- Job: carry an emergency stop switch upright on the sloping top of a robot's head. 200 a year.
- Datum: the switch's vertical axis, at the face on which the switch sits.
- Head: ABS wall, 3 mm thick, falling to the rear at 36°. Its outer face crosses the axis 9.5 mm below the datum. It has a vertical 20.5 mm hole on the axis and two 3.4 mm holes, 17 mm to the left and right.
- Switch: 16 mm barrel with a flat 7 mm from the axis, clamped by a ring nut of 20 mm across and 3 mm thick; it takes panels of 1 to 3.5 mm. The button is 24 mm across and is released by twisting.
- Load: a hand's shove of 200 N downward, and the twist.
- Indoors, in plain view, wiped with cleaners.

The switch wants a level panel and the head offers a 36° slope, so the part is a cup cut off at that angle: about 18 mm tall at the rear and under 1 mm at the front. Printing it in PA12 powder needs no tool for 200 pieces, and the slanted foot costs nothing extra. Paint gives it a surface to wipe.

Its outside matches the button's 24 mm. Inside, a 20.5 mm bore takes the ring nut and leaves a 1.75 mm wall. That ring has 122 mm² of section, so 200 N gives 1.6 MPa.

The top is 3 mm thick, within the switch's clamping range, except at the front edge, where the slope cuts it thinner. Its hole has a flat that takes the twist, so the nut's grip doesn't have to.

A foot of 46 x 14 x 3 mm lies on the slope, with screw holes 17 mm out, where the screw heads clear the cup.

CAD program (OpenSCAD, mm):

```openscad
// Stop collar. A cup whose slanted foot is screwed to the head's crown. The switch's nut lies inside it, and the flat in its top takes the twist.

$fn = 96;
eps = 0.01;

CLEAR_M3 = 3.4;  // ISO 273 medium

DRAFT = 1;  // the head's walls lean in to leave their tool; the collar's own are upright
HEAD_H = 144;
HEAD_EDGE = 7;
HEAD_LEAN = 35;
NOSE_Y = -376;
NOSE_Z = 869;
STOP = [-33, -276, 984];
STOP_D = 24;
STOP_FLAT = 7;
// the switch clamps the collar's top, and takes panels of 1 to 3.5
COLLAR_H = 19;
COLLAR_HOLE = 20.5;
COLLAR_TOP = 3;
COLLAR_PLAY = 0.3;
COLLAR_FOOT = [46, 14, 3];
COLLAR_SCREWS = [[17, 0], [-17, 0]];
CROWN_LEAN = HEAD_LEAN + DRAFT;
CROWN_Y = NOSE_Y + HEAD_H * sin(HEAD_LEAN) + HEAD_EDGE * cos(HEAD_LEAN);
CROWN_Z = NOSE_Z + HEAD_H * cos(HEAD_LEAN) - HEAD_EDGE * sin(HEAD_LEAN);
SEAT_Z = CROWN_Z - (STOP.y - CROWN_Y) * tan(CROWN_LEAN) - STOP.z;  // on the collar's axis, from its top
BARREL_D = 16;

// A flat plate [length, width, thickness] on z = 0, with holes of diameter d at the spots.
// It reaches down by sink.
module plate(size, d, spots, radius = 3, sink = 0) {
    translate([0, 0, -sink])
        linear_extrude(size.z + sink)
            difference() {
                offset(r = radius)
                    square([size.x - 2 * radius, size.y - 2 * radius], center = true);
                for (spot = spots)
                    translate(spot) circle(d = d);
            }
}

module stop_barrel(play = 0) {
    difference() {
        circle(d = BARREL_D + play);
        translate([STOP_FLAT + play / 2, -BARREL_D])
            square(2 * BARREL_D);
    }
}

// Places its children on the crown, under the collar's axis.
module seat() {
    translate([0, 0, SEAT_Z]) rotate([-CROWN_LEAN, 0, 0]) children();
}

module collar() {
    difference() {
        union() {
            translate([0, 0, -COLLAR_H])
                cylinder(d = STOP_D, h = COLLAR_H);
            seat() plate(COLLAR_FOOT, CLEAR_M3, COLLAR_SCREWS, 5, sink = 1);
        }
        // everything below the crown
        seat()
            translate([-COLLAR_FOOT.x, -COLLAR_FOOT.x, -2 * COLLAR_H])
                cube([2 * COLLAR_FOOT.x, 2 * COLLAR_FOOT.x, 2 * COLLAR_H]);
        // room for the nut
        translate([0, 0, -COLLAR_TOP - COLLAR_H])
            cylinder(d = COLLAR_HOLE, h = COLLAR_H);
        // the switch's barrel
        translate([0, 0, -COLLAR_TOP - eps])
            linear_extrude(COLLAR_TOP + 2 * eps)
                stop_barrel(COLLAR_PLAY);
    }
}

collar();
```
